A split acetal sleeve holds a plate to a bar. Your part is the pin inside it, which locks the sleeve when a student turns it 90 degrees with a 0.8 x 4 mm screwdriver. It must stay locked under motor vibration, and stay in the sleeve when open.

Heights are from the underside of the sleeve's head. The head has a 4.6 mm recess from +0.7 to its open top at +2. Two quarter-turn pockets beside it are 6.1 mm across, under a 5.8 mm lip at +1.5. A 3.8 mm bore leads down to -0.8. Below that, two legs stand 3 mm apart and end at -11.75. The pockets stop a 1 mm wide ear over the middle of each leg when locked, and along the slit between the legs when open.

Open, each leg must be free to close 0.4 mm. Locked, each must be bowed out 0.2 mm at -8.4, and be backed over its length. A plate may lie across the hole at -13. We use 72,000 a year.

The pin has to force the legs apart without giving way, so I mould it in glass-filled nylon, which is stiffer than the sleeve's acetal.

- **Cam:** 3.4 x 1.8 mm. Locked, it is 0.4 mm wider than the slit and bows each leg 0.2 mm. Open, its thin side leaves each leg 0.6 mm to close.
- **Staying locked:** the cam's corners have a 0.6 mm radius and stand 0.04 mm higher than its flat ends. It goes over centre 15 degrees before the stop, and the legs hold it there.
- **Stem:** 2.9 mm, to back the legs. Its lower part is flattened to 1.8 mm, so that it also clears them when open.
- **Head:** 4.5 mm, with two 1 mm ears that reach 6 mm, snap under the 5.8 mm lip and stop the turn. The slot is 0.9 mm wide and 1 mm deep, with solid plastic below.
- **Tip:** 0.4 mm thick, behind the legs' ends. It ends at -12.25, which leaves 0.75 mm to the plate for what remains of the gate.

The part in build123d (millimetres):

```python
"""Panel pin."""

from build123d import *

FOOTED = (Align.CENTER, Align.CENTER, Align.MIN)
HANGING = (Align.CENTER, Align.CENTER, Align.MAX)
GRID = 10
CBORE_DEPTH = 2.4
LEAD_IN = 0.4
SHEET = 3
HEAD_D = 9.8
HEAD_H = 2
RECESS_D, RECESS_FLOOR, BORE_D = 4.6, 0.7, 3.8
POCKET_D, POCKET_LIP_D, POCKET_LIP_Z = 6.1, 5.8, 1.5
BARB_L = 1.15
SPLIT_W, SPLIT_ROOT = 3, 0.8
PIN_HEAD_H, PIN_SLOT_W, PIN_SLOT_DEPTH, EAR_W = 1.2, 0.9, 1, 1  # for an ISO 2380 blade, up to 0.8 x 4
PIN_PLAY = 0.1
BLADE_L = 7
PANEL_TIP_T = 0.4  # leaves room for the gate's vestige over the opposite panel
SPREAD = 0.2  # the cam bows each leg out by this much
CAM_W, CAM_T, CAM_R, CAM_L, CAM_AT = SPLIT_W + 2 * SPREAD, 1.8, 0.6, 1.6, 2.2  # its middle lies CAM_AT above the barbs on the sleeve's legs, which catch the bar at -10.6
GRIPS = {"Panel": SHEET + GRID - CBORE_DEPTH, "Short": 2 * GRID - CBORE_DEPTH, "Long": 3 * GRID - CBORE_DEPTH}  # the stack itself, without play


def turned(points, mode=Mode.ADD):
    """Revolves an outline of (radius, z) about the axis of the piece that is being built."""
    with BuildSketch(Plane.XZ, mode=Mode.PRIVATE) as outline:
        Polygon(*points, align=None)
    return revolve(Plane.XZ * outline.sketch_local, Axis.Z, mode=mode)


grip = GRIPS["Panel"]
tip_t = PANEL_TIP_T

head, journal, stem, ear, lip = ((d - PIN_PLAY) / 2 for d in (RECESS_D, BORE_D, SPLIT_W, POCKET_D, POCKET_LIP_D))
top, neck, tip = RECESS_FLOOR + PIN_HEAD_H, PIN_PLAY - SPLIT_ROOT, -grip - BARB_L - PIN_PLAY
end, lead = tip - tip_t, min(LEAD_IN, tip_t / 2)
with BuildPart() as pin:
    turned([(0, top), (lip, top), (lip, POCKET_LIP_Z - PIN_PLAY / 2), (ear, POCKET_LIP_Z - PIN_PLAY / 2 + lip - ear), (lip, RECESS_FLOOR), (0, RECESS_FLOOR)])
    Box(HEAD_D, EAR_W, HEAD_H, align=FOOTED, mode=Mode.INTERSECT)
    turned([(0, top), (head, top), (head, RECESS_FLOOR), (journal, RECESS_FLOOR), (journal, neck + LEAD_IN), (stem, neck), (stem, tip),
            (journal, tip), (journal, end + lead), (journal - lead, end), (0, end)])
    with BuildSketch(Plane.YZ):
        for side in (-1, 1):  # open, these flats leave the legs room to close
            Polygon((side * CAM_T / 2, end), (side * BORE_D, end), (side * BORE_D, BLADE_L + CAM_T - grip), (side * stem, BLADE_L + CAM_T - grip),
                    (side * CAM_T / 2, BLADE_L - CAM_T - grip), align=None)
    extrude(amount=BORE_D, both=True, mode=Mode.SUBTRACT)
    with BuildSketch(Plane.XY.offset(CAM_AT - grip)):
        RectangleRounded(CAM_W, CAM_T, CAM_R)
    extrude(amount=CAM_L / 2, both=True)
    with Locations((0, 0, top)):
        Box(PIN_SLOT_W, HEAD_D, PIN_SLOT_DEPTH, align=HANGING, mode=Mode.SUBTRACT)

result = pin.part
```
